- Right half of a walking toy's gearbox; houses the mainspring.
- Datum: x to the toy's left, y back, z up.
- Winding shaft, 2 mm, at y −2.7, z 20.2. Crank shafts, 1.5 mm, at y 3.52, z 26.42 and 13.98.
- Spring strip 4 mm wide, 14 mm across when run down. Its 1 mm tail curl must slip at about 11 N mm and catch again within a quarter turn.
- Arbor end, 3.2 mm across, at x −5.6; pushes outward with 50 N if the knob is pulled.
- Divider plate, x −1.6 to −0.6, with a 1.97 mm hole at (9.6, 22.4) and slots at (−9.7, 26.3) and (−8.8, 13.2). Left case has a hole and two slots behind them, 1.63 mm wide and 3 mm deep.
- Divider bosses, 3.6 mm, reach x −3.4 at (5.38, 32.13), (−0.62, 32.34), (−5.58, 31.73).
- The outer cover stops it at z 38.6, and a rib of the cover presses on its outer face at x −7.06, from y −5 to 1.5 and z 35.6 to 38.6. The cover's guides at y ±11.8 bear on the divider and the left case only. A leg sweeps at x −7.25.
- 100,000 a year.

The spring sets the depth: 4.3 mm for a 4 mm strip, behind a 1.2 mm floor that ends 0.15 mm short of the leg. I mould it in ABS, so the left half can be cemented on.

The pocket is 14.1 mm across with four notches. One flank of each leans back 5 degrees to hold the curl until the spring is tight. The other is a ramp.

A ring 0.15 mm high round the shaft hole takes the arbor's thrust. At 50 N the floor sees about 43 MPa, close to yield, so it must be tested.

Three posts carry stepped pins, 2 mm for the divider and 1.6 mm for the left case. They are cored from outside with 1.7 mm holes, which keeps thick plastic from sinking. Shaft holes are 2.1 and 1.58 mm with lead-ins. Walls have 0.7 degrees of draft, the pocket 0.6.

The model, in build123d:

```python
"""Right case. The program's x, y and z are the brief's y, z and x; the origin is the same."""

import math
from build123d import *

def step(start, length, way):
    """The point at that distance and bearing from start."""
    return start[0] + length * math.cos(math.radians(way)), start[1] + length * math.sin(math.radians(way))


def rise(length, angle):
    return length * math.tan(math.radians(angle))


DRIVE_MODULE = 0.4
MAIN_TEETH, CRANK_TEETH = 33, 11
CRANK_WAY = 45
MAIN = (-2.7, 20.2)
CRANKS = UPPER_CRANK, LOWER_CRANK = [step(MAIN, DRIVE_MODULE * (MAIN_TEETH + CRANK_TEETH) / 2, side * CRANK_WAY) for side in (1, -1)]
WALL, SKIN = 1.2, 1  # of the case, and of the spring pocket's wall and the divider
DRAFT, SHUT_OFF, FLOAT, LEAD_IN = 0.7, 3, 0.15, 0.3
PLAY = 0.08
CASE_X, CASE_Y, CASE_BOTTOM, CASE_TOP, CASE_R, CASE_EDGE_R = 7.1, 11.8, 9.6, 38.6, 5.5, 0.8
POCKET_D, POCKET_DEPTH, NOTCHES, NOTCH_UNDERCUT, NOTCH_RAMP = 14, 4.3, 4, 5, 2.4
INSIDE_X = CASE_X - WALL
DIVIDER_X0 = POCKET_DEPTH - INSIDE_X
DIVIDER_X1 = DIVIDER_X0 + SKIN
POSTS = [(9.6, 22.4), (-9.7, 26.3), (-8.8, 13.2)]  # their pins locate the divider, and are cemented in the left half
POST_D = 3.6
POST_CORE_D = 1.7
DOWEL_D = 2
PIN_D = 1.6
PIN_GRIP = 2.6
CORING = (-5.6, 11.5)  # a hole in the thick corner under the spring pocket
SHAFT_D = 2
SHAFT_PLAY = 0.1
CRANK_D = 1.5
THRUST_D, ARBOR_END = 3.2, -5.6  # the ring that the arbor bears on
STRIP_THICK = 0.1
HOOK_R = 0.45
LAST_COIL = (POCKET_D - STRIP_THICK) / 2


def drafted(sketch, z0, z1, draft=DRAFT):
    """A sketch that lies at z0, extruded to z1 and narrowing on the way."""
    with BuildPart() as blank:
        extrude(sketch, abs(z1 - z0), dir=(0, 0, 1), taper=draft)
        if z1 < z0:
            mirror(about=Plane.XY, mode=Mode.REPLACE)
    return Pos(0, 0, z0) * blank.part


def rod(d, z0, z1, at=(0, 0), draft=0, tip=0):
    """A round bar of size d at z0 that narrows toward z1, with a chamfer there."""
    r, way = d / 2 - rise(abs(z1 - z0), draft), math.copysign(1, z1 - z0)
    end = [(r, z1 - way * tip), (r - tip, z1)] if tip else [(r, z1)]
    with BuildPart() as bar:
        with BuildSketch(Plane.XZ):
            with BuildLine():
                Polyline((0, z0), (d / 2, z0), *end, (0, z1), close=True)
            make_face()
        revolve()
    return Pos(*at) * bar.part


def bore(d, mouth, end, at=(0, 0), lead=LEAD_IN):
    """The room of a hole with a lead-in at its mouth."""
    way = math.copysign(1, end - mouth)
    with BuildPart() as room:
        with BuildSketch(Plane.XZ):
            with BuildLine():
                Polyline((0, mouth), (d / 2 + lead, mouth), (d / 2, mouth + way * lead), (d / 2, end), (0, end), close=True)
            make_face()
        revolve()
    return Pos(*at) * room.part


def case_outline(inset=0):
    with BuildSketch() as plan:
        with Locations((0, (CASE_BOTTOM + CASE_TOP) / 2)):
            RectangleRounded(2 * (CASE_Y - inset), CASE_TOP - CASE_BOTTOM - 2 * inset, CASE_R - inset)
    return plan.sketch


def case_room(islands):
    """What is hollow inside the wall, round the posts and the islands (place, diameter)."""
    with BuildSketch() as plan:
        add(case_outline(WALL + 0.6))
        for at, d in [*((post, POST_D) for post in POSTS), *islands]:
            with Locations(at):
                Circle(d / 2 + 0.6, mode=Mode.SUBTRACT)
        add([face for face in plan.faces() if face.area > 2], mode=Mode.REPLACE)
        offset(amount=0.6)
    return plan.sketch


def spring_pocket():
    """The curl at the spring's tail lies in one of the notches. When the spring is tight it is drawn out, and clicks into the next."""
    curl, reach = HOOK_R + STRIP_THICK / 2, LAST_COIL + 2 * HOOK_R + STRIP_THICK
    flank = lambda r: (r, curl + 0.02 + rise(r - LAST_COIL - HOOK_R, NOTCH_UNDERCUT))
    with BuildSketch() as pocket:
        with Locations(MAIN):
            Circle(POCKET_D / 2 + 0.05)
            with PolarLocations(0, NOTCHES):
                Polygon(flank(reach), flank(LAST_COIL - curl), (LAST_COIL - curl, -NOTCH_RAMP), (reach, -curl), align=None)
    return pocket.sketch


floor = -INSIDE_X
notches = [(step(MAIN, POCKET_D / 2, 360 * k / NOTCHES), POST_D + 0.4) for k in range(NOTCHES)]
with BuildPart() as case:
    add(drafted(case_outline(), DIVIDER_X0, -CASE_X))
    fillet(case.edges().group_by(Axis.Z)[0], CASE_EDGE_R)
    add(drafted(case_room([(MAIN, POCKET_D + 2 * SKIN), *notches, *((at, POST_D) for at in CRANKS)]), DIVIDER_X0, floor), mode=Mode.SUBTRACT)
    add(drafted(spring_pocket(), DIVIDER_X0, floor, 0.6), mode=Mode.SUBTRACT)
    for post in POSTS:
        add(rod(DOWEL_D, DIVIDER_X0, DIVIDER_X1, post, tip=0.15))
        add(rod(PIN_D, DIVIDER_X1, DIVIDER_X1 + PIN_GRIP, post, tip=LEAD_IN))
    for at in (*POSTS, CORING):
        add(rod(POST_CORE_D, -CASE_X, DIVIDER_X0 - WALL, at, DRAFT), mode=Mode.SUBTRACT)
    add(rod(THRUST_D, floor, ARBOR_END - FLOAT, MAIN, SHUT_OFF))
    add(bore(SHAFT_D + SHAFT_PLAY, ARBOR_END - FLOAT, -CASE_X, MAIN, lead=0.2), mode=Mode.SUBTRACT)
    for at in CRANKS:
        add(bore(CRANK_D + PLAY, DIVIDER_X0, -CASE_X, at), mode=Mode.SUBTRACT)

result = case.part
```
